A camera mount hangs in an aircraft from 8 mm bolts, and this part passes one bolt's load into the mount's top plate. The plate is 12 mm thick with a 20 mm hole; round the hole its underside has a flat land 86 mm across, and beyond that it is pocketed down to 2 mm. In the land are five M4 holes, tapped 7 mm deep and equally spaced on a 56 mm circle about the hole. The aircraft's seat is 20 mm across and lies 2 mm above the plate's upper face, on the hole's axis. Allow for 150 N downward and 55 N sideways at each bolt, with vibration and damp air; 24 are needed a year.

The bolt must clamp metal to the aircraft without squeezing the plate. So the part is a flange with a spigot: the spigot, 19.9 mm across, passes through the 20 mm hole and stands 14 mm above the flange, 2 mm proud of the plate, where it meets the seat. The plate rests on the flange.

The flange is 80 mm across, which uses the 86 mm land, and 12 mm thick. Five M4 screws on a 56 mm circle hold it up against the plate; their heads lie in counterbores 5 mm deep, so nothing stands below the face that takes the bolt's head. The bore is 8.4 mm.

Everything is round about one axis, so it is turned from 6061-T6 bar, drilled and anodised. The 150 N hang on the bolt's head: under one 13 mm across, on 63 mm² inside the bore's chamfer, that is under 3 MPa. Tightening presses far harder: an 8 mm bolt of class 8.8 at full torque pulls about 17 kN, which is 270 MPa on the same 63 mm², close to the alloy's yield of about 275 MPa. So a stainless washer 16 mm across must go under the head: on 132 mm² it brings this down to about 130 MPa. The spigot's end, with 211 mm² on the seat, takes about 80 MPa. With the washer, the sizes follow from the seat and the land, not from strength.

CAD program (build123d, mm):

```python
"""Round pad. Its origin is on the bolt's axis at the plate's underside (DECK_Z0), where the flange meets it; z is up."""

import math
from dataclasses import dataclass, replace
from build123d import *

TOP = 298
DECK_Z0 = 284
ROUND_PAD = dict(at=(150, -166), d=80, t=12, circle=56, screws=5)
AIRFRAME_BOLT, AIRFRAME_SEAT = 8.4, 20      # 8 mm or 5/16 in bolts to the aircraft, and the seats that they clamp, at the height TOP
CLEARANCE = {2.5: 2.9, 3: 3.4, 4: 4.5, 5: 5.5, 6: 6.6, 8: 9}
CAP, BUTTON, FLAT = "ISO4762", "ISO7380", "ISO10642"
HEADS = {CAP: {2.5: (4.5, 2.5, 2), 3: (5.5, 3, 2.5), 4: (7, 4, 3), 5: (8.5, 5, 4), 6: (10, 6, 5), 8: (13, 8, 6)},
         BUTTON: {3: (5.7, 1.65, 2), 4: (7.6, 2.2, 2.5), 8: (14, 4.4, 5)},
         FLAT: {3: (6.72, 1.86, 2), 4: (8.96, 2.48, 2.5), 5: (11.2, 3.1, 3)}}   # across, high, key
Z = Vector(0, 0, 1)
CUT = Mode.SUBTRACT
UPRIGHT, HANGING = (Align.CENTER, Align.CENTER, Align.MIN), (Align.CENTER, Align.CENTER, Align.MAX)


@dataclass(frozen=True)
class Screws:
    """Screws of one size. A place is the middle of the head's bearing face, z pointing out; grip reaches to the tapped piece."""
    kind: str
    d: float
    length: float
    grip: float
    places: tuple
    sink: float = 0
    grade: str = ""   # the property class of an alloy steel screw; the others are stainless

    def at(self, *frames):
        return replace(self, places=tuple(frame * place for frame in frames for place in self.places))

    def both_sides(self):
        flip = lambda v: (-v.X, v.Y, v.Z)
        return replace(self, places=self.places + tuple(facing(flip(p.position), flip(Plane(p).z_dir)) for p in self.places))


def facing(spot, way):
    return Location(Plane(origin=spot, z_dir=way))


def screws(kind, d, length, grip, way, spots, sink=0, grade=""):
    return Screws(kind, d, length, grip, tuple(facing(spot, way) for spot in spots), sink, grade)


def circle(d, count, start=0):
    return [(d / 2 * math.cos(a), d / 2 * math.sin(a)) for a in (math.radians(start + 360 * k / count) for k in range(count))]


def outline(points, r=0):
    """A polygon. A third number at a corner is its radius or, if negative, its chamfer; r holds for the others."""
    spots, turns, edges = [Vector(*p[:2]) for p in points], [], []
    for k, p in enumerate(spots):
        size = points[k][2] if len(points[k]) > 2 else r
        a, b = (spots[k - 1] - p).normalized(), (spots[(k + 1) % len(spots)] - p).normalized()
        half = math.radians(a.get_angle(b)) / 2
        back = size / math.tan(half) if size > 0 else -size
        turns.append((p + a * back, p + (a + b).normalized() * (size / math.sin(half) - size) if size > 0 else None, p + b * back))
    for (start, middle, end), (onward, _, _) in zip(turns, turns[1:] + turns[:1]):
        if (end - start).length > 1e-6:
            edges.append(Edge.make_three_point_arc(start, middle, end) if middle is not None else Edge.make_line(start, end))
        if (onward - end).length > 1e-6:
            edges.append(Edge.make_line(end, onward))
    face = Face(Wire(edges))
    return face if face.normal_at().Z > 0 else -face


def turned(profile):
    """Revolves (radius, z) corners about z."""
    revolve(Plane.XZ * outline(profile), Axis.Z)


def bores(places, d, depth, lead=0):
    """Holes from each place down its z, with a lead-in chamfer."""
    with Locations(*places):
        Cylinder(d / 2, depth, align=HANGING, mode=CUT)
        if lead:
            Cone(d / 2, d / 2 + lead, lead, align=HANGING, mode=CUT)


def clearance(*sets):
    for s in sets:
        across, high, _ = HEADS[s.kind][s.d]
        bores([p * Pos(0, 0, 0.5) for p in s.places], CLEARANCE[s.d], s.grip + 1)
        with Locations(*s.places):
            if s.kind == FLAT:
                Cone(s.d / 2, across / 2, high, align=HANGING, mode=CUT)
            if s.sink:
                Cylinder(across / 2 + 0.5, s.sink, align=UPRIGHT, mode=CUT)


def pad_screws(pad):
    return screws(CAP, 4, 12, pad["t"] - 5, -Z, [(*p, 5 - pad["t"]) for p in circle(pad["circle"], pad["screws"], 90)], 5)


size = ROUND_PAD

r, t, spigot, seat = size["d"] / 2, size["t"], AIRFRAME_SEAT / 2 - 0.05, TOP - DECK_Z0
with BuildPart() as part:
    turned([(AIRFRAME_BOLT / 2, seat, -0.5), (spigot, seat, -0.5), (spigot, 0), (r, 0, -0.5), (r, -t, -2), (AIRFRAME_BOLT / 2, -t, -0.5)])
    clearance(pad_screws(size))

result = part.part
```
